In each boot of a toy robot, a small gearbox drives the wheels. Design the gear on its third shaft, which takes the drive from one pinion and passes it to the output gear. Two per robot make 120,000 a year.

All teeth are module 0.5, 20°. The incoming pinion has 12 teeth, shifted by +0.35, on a shaft 10.5 mm away; this stage reduces 2.5:1. The output gear has 32 teeth, shifted by −0.35, also 10.5 mm away; that stage reduces 3.2:1.

Along the shaft, with zero at the post that carries our gear's lower end, the incoming teeth lie from −0.3 to 3.7 mm. The output gear lies from 4.3 to 7.7 mm and can shift 0.55 mm toward zero when its clutch slips. The upper post is at 8.4 mm. A fixed 2 mm steel pin is the shaft.

The clutch limits the output to about 0.11 N m, at 133 rpm. The box is greased once, for life.

The ratios fix the teeth: 2.5 × 12 gives a wheel of 30, and 32 / 3.2 a pinion of 10. Both are moulded as one piece in acetal, so no joint has to carry torque, and it runs on the steel pin with 0.15 mm of play.

A plain 10-tooth pinion would be undercut, so its teeth are shifted out by 0.35; that suits the output gear's −0.35 and keeps the 10.5 mm centres. The wheel is shifted in by the same amount for its own partner.

The wheel is 3 mm wide and lies within the incoming teeth. The pinion is 5 mm long and covers the output gear even when that shifts. The wheel still clears it then, by about 0.55 mm. At 8 mm overall the gear has 0.2 mm of end play at each post.

The clutch's 0.11 N m puts 110 / 8 = 14 N on the pinion's teeth, but only about 5 N on the wheel's. A shallow groove round the pinion's foot thins the wheel there.

CAD program (CadQuery, mm):

```python
"""Last step gear. Z = 0 is the wheel's lower face, 0.2 mm above the brief's zero at the lower post."""

import math
import cadquery as cq

MODULE, SHIFT, BACKLASH, GEAR_PLAY, GEAR_PIN = 0.5, 0.35, 0.1, 0.15, (2, 24)
STAGES = [(10, 30), (12, 30), (12, 30), (10, 32)]  # teeth of pinion and wheel, 60:1 in all
GEAR_W = 3
GEAR_L = (7, 7, 8)


def tan(degrees):
    return math.tan(math.radians(degrees))


def polar(radius, degrees):
    return radius * math.cos(math.radians(degrees)), radius * math.sin(math.radians(degrees))


def gear(teeth, shift, z0, z1):
    """An involute spur gear of 20 degrees. A pinion (shift above 0) has a tooth on +X; a wheel has a gap there, and gives the backlash."""
    pitch = MODULE * teeth / 2
    base = pitch * math.cos(math.radians(20))
    root = pitch + MODULE * (shift - 1.25)
    tip = pitch + MODULE * (shift + (0.9 if shift > 0 else 1))
    involute = lambda r: math.sqrt(max((r / base) ** 2 - 1, 0)) - math.acos(min(base / r, 1))
    thick = MODULE * (math.pi / 2 + 2 * shift * tan(20)) - BACKLASH * (shift < 0)
    half = lambda r: math.degrees(thick / (2 * pitch) + involute(pitch) - involute(r))
    radii = (base, 0.6 * base + 0.4 * tip, tip)

    outline = cq.Workplane("XY", origin=(0, 0, z0))
    for k in range(teeth):
        at = 360 * (k + (shift < 0) / 2) / teeth
        up = [polar(r, at - half(r)) for r in radii]
        down = [polar(r, at + half(r)) for r in radii[::-1]]
        foot = polar(root, at - half(root))
        outline = outline.lineTo(*foot) if k else outline.moveTo(*foot)
        outline = (
            outline.lineTo(*up[0])
            .threePointArc(up[1], up[2])
            .lineTo(*down[0])
            .threePointArc(down[1], down[2])
            .lineTo(*polar(root, at + half(root)))
        )
    return outline.close().extrude(z1 - z0)


stage = 2

groove = (
    cq.Workplane("XZ")
    .polyline([(3.9, GEAR_W), (4, GEAR_W - 1), (5.5, GEAR_W - 1), (5.6, GEAR_W)])
    .close()
    .revolve(360, (0, 0), (0, 1))
)

wheel = (
    gear(STAGES[stage][1], -SHIFT, 0, GEAR_W)
    .union(gear(STAGES[stage + 1][0], SHIFT, GEAR_W, GEAR_L[stage]))
    .cut(groove)
    .cut(cq.Workplane("XY").circle((GEAR_PIN[0] + GEAR_PLAY) / 2).extrude(10, both=True))
)

result = wheel
```
